An outdoor robot's 12.5 kg battery stands in a shallow tray on the floor plate. The tray's lips hold it sideways; this part keeps it from jumping out.

Datum: floor plate's upper face, on the battery's centre line.
- Battery: 280 mm wide across the robot, 165 mm long, top at 144.9 mm; its cables leave at the front and rear.
- Tray: 287 mm wide over its lips.
- Floor plate: M6 threads at 162 mm to each side, 26 mm behind the battery's middle; screw heads 10 mm across.
- A foam pad, 3 mm thick and 260 mm long across the robot, goes between part and battery, and should be squeezed by a third.
- Jolts can lift the battery with a net force of 125 N.
- The battery must come out with hand tools.
- Ten a year.

A hat-shaped strap over the battery needs only two screws and leaves the pack's ends free for its cables. It is laser cut from 1.9 mm mild steel, 40 mm wide, folded four times and powder coated.

The underside stands 146.9 mm above the floor. That leaves 2 mm over the battery, so the 3 mm foam is squeezed by a third and takes up differences between packs.

The strap stands 26 mm behind the battery's middle, so a jolt tips the battery about its rear edge, and the strap must hold up to 125 x 82.5 / 56.5 = 183 N. Spread along the pad over a 299 mm span, with corners that turn freely, that gives a bending moment of 7.7 N m, or 320 MPa, above the 235 MPa yield. So the strap relies on its stiff corners. Rigidly held ends would take 5.1 N m; on legs 147 mm high, with the feet taken as hinges, the corners take three quarters of that, 3.8 N m. This leaves 3.9 N m in the middle, and about 160 MPa in both places, below yield.

The legs stand 5 mm clear of the tray's lips. The feet reach 12 mm past the screws, and the heads clear the inside of the bend by almost 5 mm.

The part in CadQuery (millimetres):

```python
"""Battery strap. Here z = 0 is the ground, and the floor plate's upper face lies at FLOOR_TOP; x = 0 is the strap's own middle."""

import cadquery as cq

T19 = 1.9
T79 = 7.94
SIDES = (-1, 1)  # left (-y) and right (+y)
CLEAR = {3: 3.4, 4: 4.5, 5: 5.5, 6: 6.6, 8: 9.0}
RUBBER = 3
CASTER_H = 128
FLOOR_Z = CASTER_H
FLOOR_TOP = FLOOR_Z + T79
BATTERY = (165, 280, 140)
STRAP_W = 40
STRAP_SCREW_Y = 162
BATTERY_Z = FLOOR_TOP + T19 + RUBBER
GASKET_GAP = 2
STRAP_SCREWS = [(0, s * STRAP_SCREW_Y) for s in SIDES]

TRAY = (BATTERY[0] + 2 * T19 + 3, BATTERY[1] + 2 * T19 + 3)
STRAP_UNDER = BATTERY_Z + BATTERY[2] + GASKET_GAP

leg, toe = TRAY[1] / 2 + 5, STRAP_SCREW_Y + 12
section = [
    (-toe, FLOOR_TOP),
    (-leg, FLOOR_TOP),
    (-leg, STRAP_UNDER),
    (leg, STRAP_UNDER),
    (leg, FLOOR_TOP),
    (toe, FLOOR_TOP),
    (toe, FLOOR_TOP + T19),
    (leg + T19, FLOOR_TOP + T19),
    (leg + T19, STRAP_UNDER + T19),
    (-leg - T19, STRAP_UNDER + T19),
    (-leg - T19, FLOOR_TOP + T19),
    (-toe, FLOOR_TOP + T19),
]


def at_bend(edge):
    """Whether the edge lies at a bend, not at the end of a toe."""
    return abs(edge.Center().y) < toe - 1


strap = (
    cq.Workplane("YZ", origin=(-STRAP_W / 2, 0, 0))
    .polyline(section)
    .close()
    .extrude(STRAP_W)
    # inner radii of the bends, then the outer ones
    .edges("|X and (not (<Z or >Z))")
    .filter(at_bend)
    .fillet(T19)
    .edges("|X and (<Z or >Z)")
    .filter(at_bend)
    .fillet(2 * T19)
    .copyWorkplane(cq.Workplane("XY", origin=(0, 0, STRAP_UNDER)))
    .pushPoints(STRAP_SCREWS)
    .hole(CLEAR[6])
)

result = strap
```
